- Purpose: holds a fixed robot column, the slewing ring round it and the ring's drive in line with each other.
- Datum: column axis and the plate's top face.
- Column: 150 mm across, bore 100, eight M12 bolts from below on a 125 mm circle.
- Ring: its fixed part is 256 mm outside and 200 mm inside, with eight M12 bolts from below on 226 mm. Both circles start at 22.5°.
- Gear motor: hangs below at Y +189 with an 80 mm pilot and four M8 screws on an 80 mm square. Gear backlash is only 0.18 mm.
- Gear guard: its foot is a flat ring, 448 to 500 mm across, with eight M5 screws on 472 mm from 0°.
- Cables pass through 80 mm on the axis; one 8 mm lead passes at Y +87.
- It lies on a flat steel plate 548 mm wide.
- Loads: 2.8 kN m of tipping, 150 N m at the motor.
- 300 a year.

What matters here is the 189 mm between ring and motor. Laser-cut holes and bolt clearance cannot hold it to a fraction of 0.18 mm, so the blank is laser cut from S235 and the three seats are then milled in one set-up.

The ring drops into a 256 mm seat, 2 mm deep. The column sits 2 mm lower in a 150 mm seat, and the motor's pilot has an 80 mm bore right through. The laser leaves that bore at 74 mm, so the cutter has 3 mm to clean up all round.

The plate is 15 mm thick. After both seats, 11 mm remains under the column's bolts, and the motor's M8 threads have ample depth. The outside is 500 mm, which just carries the guard's foot. Bolt holes stay at 13.5 mm, since the seats do the centring.

The model, in CadQuery:

```python
"""Foot plate. The column's axis is Z, and Z = 0 is the underside; the top face, the brief's datum, lies at Z = 15."""

import cadquery as cq

STOCK = 3
LEAD = 0.5
CLEAR = {3: 3.4, 4: 4.5, 5: 5.5, 6: 6.6, 8: 9, 10: 11, 12: 13.5, 16: 18}
FOOT_PLATE_D = 500
FOOT_PLATE_T = 15
RING_RACE = 256
RING_INNER_PCD = 226
SWING_MODULE = 3
RING_TEETH = 108
SWING_TEETH = 18
RING_SEAT = 2
COLUMN_SEAT = 4
SWING_PILOT = 80
GUARD_PCD = 472
COLUMN_D = 150
COLUMN_PCD = 125
SLIP_LEAD_R = 87
SERVICE_HOLE = 80
SWING_CENTRES = SWING_MODULE * (RING_TEETH + SWING_TEETH) / 2


def corners(w, h, x=0, y=0):
    return [(x + i * w / 2, y + j * h / 2) for i, j in ((1, -1), (1, 1), (-1, 1), (-1, -1))]


SWING_SCREWS = corners(80, 80, 0, SWING_CENTRES)

# motor pilot, with its lead
plate = (
    cq.Workplane("XY")
    .circle(FOOT_PLATE_D / 2)
    .extrude(FOOT_PLATE_T)
    .faces(">Z")
    .workplane()
    .pushPoints([(0, SWING_CENTRES)])
    .hole(SWING_PILOT)
    .faces(">Z")
    .edges(cq.selectors.RadiusNthSelector(0))
    .chamfer(LEAD)
)

# ring pilot, column pilot and service hole
plate = (
    plate.faces(">Z")
    .workplane(origin=(0, 0, FOOT_PLATE_T))
    .circle(RING_RACE / 2)
    .cutBlind(-RING_SEAT)
    .faces(">Z")
    .workplane(offset=-RING_SEAT, origin=(0, 0, FOOT_PLATE_T))
    .circle(COLUMN_D / 2)
    .cutBlind(-(COLUMN_SEAT - RING_SEAT))
    .faces(">Z")
    .workplane(origin=(0, 0, FOOT_PLATE_T))
    .pushPoints([(0, 0)])
    .hole(SERVICE_HOLE)
)

# column bolts, ring bolts, slip lead, then the threads for the swing motor and the guard
result = (
    plate.faces(">Z")
    .workplane(origin=(0, 0, FOOT_PLATE_T))
    .polarArray(COLUMN_PCD / 2, 180 / 8, 360, 8)
    .hole(CLEAR[12])
    .polarArray(RING_INNER_PCD / 2, 180 / 8, 360, 8)
    .hole(CLEAR[12])
    .pushPoints([(0, SLIP_LEAD_R)])
    .hole(18)
    .pushPoints(SWING_SCREWS)
    .hole(8)
    .polarArray(GUARD_PCD / 2, 0, 360, 8)
    .hole(5)
)
```
